The front of a robot's wrist needs a piece that holds the tool spindle's bearing in place and keeps oil in and spatter out. Sizes run forward from the housing's front face, on the spindle's axis. A crossed roller bearing, 76 mm outside and 8 mm wide, lies between 8 and 16 mm. Behind it stands a fixed ring with the same outside diameter, and with an O-ring in its rim at 4 mm. From 16 mm on, the spindle is 63 mm across and turns at up to 600 °/s. The tool's adapter begins at 38 mm. The housing has four M4 threads on a 47.5 mm radius, at 45° to the upright. Peak tilting moment is 58 N m; the piece rides at the far end of the arm, and 5,000 are made a year.

One turned piece can do both jobs. Its 76 mm bore takes the bearing's outer ring and ends in a shoulder at 16 mm. The flange starts 0.3 mm clear of the housing, so the screws press the shoulder on the bearing and not the flange on the housing. The 76 mm bore also runs back over the fixed ring, whose O-ring keeps the oil from this gap.

Ahead of the shoulder a 72 mm bore seats a 63 x 72 x 5 lip seal. A 64.5 mm mouth in front of it shields the lip from spatter. The piece ends at 33 mm, 5 mm short of the adapter.

The flange is cut to an 88 mm square with 22 mm corner radii, since metal is needed only where the four screws are. Tilting loads two of them with 58 / 0.067 / 2 = 430 N each, far below an M4's preload. 6061-T6 keeps weight off the end of the arm. Turning bearing bore and seal seat together keeps them in line.

CAD program (CadQuery, mm):

```python
"""Nose. z runs forward on the spindle's axis; the housing's front face is at z = 58."""

import cadquery as cq

LEAD = 0.5
NIP = 0.3  # the gap that a clamp ring keeps, so that it bears on the bearing alone; a ring may be 0.12 narrow, and its seat 0.1 deep
CLEARANCE = {3: 3.4, 4: 4.5, 5: 5.5, 6: 6.6, 8: 9, 10: 11, 16: 18}


def zero_mark(radius, z, angle):
    """A drilled dot. Those of two links stand in line when their axis is at zero, which tells the motor's turn; its encoder gives the rest."""
    dot = cq.Workplane("YZ", origin=(radius - 2, 0, z)).circle(2.5 / 2).extrude(2 + 1.5)
    return dot.rotate((0, 0, 0), (0, 0, 1), angle)


BLOCK_FACE = 58
NOSE_END = 88
BEARING6_AT = 66
NOSE_SEAL = (63, 72, 5)
NOSE_START = BLOCK_FACE + NIP
NOSE_TIP = NOSE_END + 3


def make_nose():
    # square flange with its screw holes
    nose = (
        cq.Workplane("XY", origin=(0, 0, NOSE_START))
        .rect(88, 88)
        .extrude(BLOCK_FACE + 5 - NOSE_START)
        .edges("|Z")
        .fillet(22)
        .faces(">Z")
        .workplane(origin=(0, 0, 0))
        .polarArray(47.5, 45, 360, 4)
        .hole(CLEARANCE[4])
    )

    # round body and spigot
    nose = (
        nose.faces(">Z")
        .workplane(origin=(0, 0, 0))
        .circle(85 / 2)
        .extrude(NOSE_END - BLOCK_FACE - 5)
        .faces(">Z")
        .edges()
        .chamfer(LEAD)
        .faces(">Z")
        .workplane(origin=(0, 0, 0))
        .circle(73 / 2)
        .extrude(NOSE_TIP - NOSE_END)
        .faces(">Z")
        .edges()
        .chamfer(LEAD)
    )

    # stepped bore: bearing, seal and mouth
    bearing, seal, mouth = 76 / 2, NOSE_SEAL[1] / 2, 64.5 / 2
    bore = (
        cq.Workplane("XZ")
        .polyline([
            (0, NOSE_START),
            (bearing + LEAD, NOSE_START),
            (bearing, NOSE_START + LEAD),
            (bearing, BEARING6_AT + 8),
            (seal + LEAD, BEARING6_AT + 8),
            (seal, BEARING6_AT + 8 + LEAD),
            (seal, NOSE_END - 1),
            (mouth + LEAD, NOSE_END - 1),
            (mouth, NOSE_END - 1 + LEAD),
            (mouth, NOSE_TIP - LEAD),
            (mouth + LEAD, NOSE_TIP),
            (0, NOSE_TIP),
        ])
        .close()
        .revolve(360, (0, 0, 0), (0, 1, 0))
    )
    return nose.cut(bore).cut(zero_mark(42.5, NOSE_END - 4, 202.5))


result = make_nose()
```
